- Wheel centre for the twin-wheeled nose gear of a training UAV that lands on grass.
- Tyre: foam-filled rubber, 100 in diameter and 31 wide, with a bore of 40 and, on the inboard side, a rebate of 44 that is 2.5 deep. It is bonded on.
- Axle: 6 in diameter, fixed.
- Bearings: two sealed 686-2RS, 6 × 13 × 5, with a 6 mm spacer between their inner rings.
- Load: 150 N upwards in a hard landing, plus side loads when the wheel lands askew.
- Wet grass and grit.
- Needed: 40 a year.

Everything here is round, and the two bearing seats must share one axis, so the hub is turned from aluminium bar, which stands wet grass.

The rim is 40 mm in diameter and 24 mm wide, with a 44 mm flange, 2.5 mm thick, on the inboard side. The flange fills the tyre's rebate and stops it from creeping inwards under side load, so the bond isn't alone.

The core is 16 mm wide: two bearings of 5 mm and a 6 mm shoulder between them, the same length as the spacer, so tightening the axle doesn't load the balls. The shoulder's bore is 11 mm and touches only the outer rings. The seats are 0.01 mm under the bearings' size for a light press.

On both sides the hub is dished 4 mm deep, out to 33 mm. That saves about 16 g and leaves a rim wall of 3.5 mm, plenty for 150 N.

The part in build123d (millimetres):

```python
"""Nose hub."""

from math import hypot
from build123d import *

BEARING_PRESS = 0.01
EDGE = 0.3  # chamfer on turned ends
NOSE_HUB = {"seat": 40, "flange": 44, "width": 24, "dish": 33, "core": 16, "bearing": (6, 13, 5), "way": 11}
CUT = Mode.SUBTRACT
HOLE_LEAD = 6  # a drill would start this far off the surface; this hub has no drilled holes


def drills(holes):
    """The room that each drill sweeps."""
    return [Solid.make_cylinder(d / 2, depth + HOLE_LEAD, Plane(place * Pos(0, 0, -depth))) for place, d, depth in holes]


def broken(profile, also=(), edge=EDGE):
    """The profile with the corners of its end faces, and any others named, chamfered."""
    ends, corners = (min(z for _, z in profile), max(z for _, z in profile)), []
    for before, (d, z), after in zip(profile[-1:] + profile, profile, profile[1:] + profile[:1]):
        if d and (z in ends or (d, z) in also):
            for far_d, far_z in (before, after):
                share = edge / hypot((far_d - d) / 2, far_z - z)
                corners.append((round(d + (far_d - d) * share, 4), round(z + (far_z - z) * share, 4)))
        else:
            corners.append((d, z))
    return corners


HUB_FLANGE_T = 2.5


def hub_profile(sizes):
    """A dished hub with a bearing seat at each side of a shoulder, and a flange inboard."""
    half, core, seat, wide = sizes["width"] / 2, sizes["core"] / 2, sizes["bearing"][1] - BEARING_PRESS, sizes["bearing"][2]
    inside = [(sizes["dish"], half), (sizes["dish"], core), (seat, core), (seat, core - wide), (sizes["way"], core - wide)]
    outside = [(sizes["flange"], -half), (sizes["flange"], HUB_FLANGE_T - half), (sizes["seat"], HUB_FLANGE_T - half), (sizes["seat"], half)]
    return broken([*outside, *inside, *((d, -z) for d, z in reversed(inside))], [(seat, core), (seat, -core)])


profile = hub_profile(NOSE_HUB)
holes = ()

with BuildPart() as piece:
    with BuildSketch(Plane.XZ):
        Polygon(*((d / 2, z) for d, z in profile), align=None)
    revolve(axis=Axis.Z)
    if holes:
        add(drills(holes), mode=CUT)

result = piece.part
```
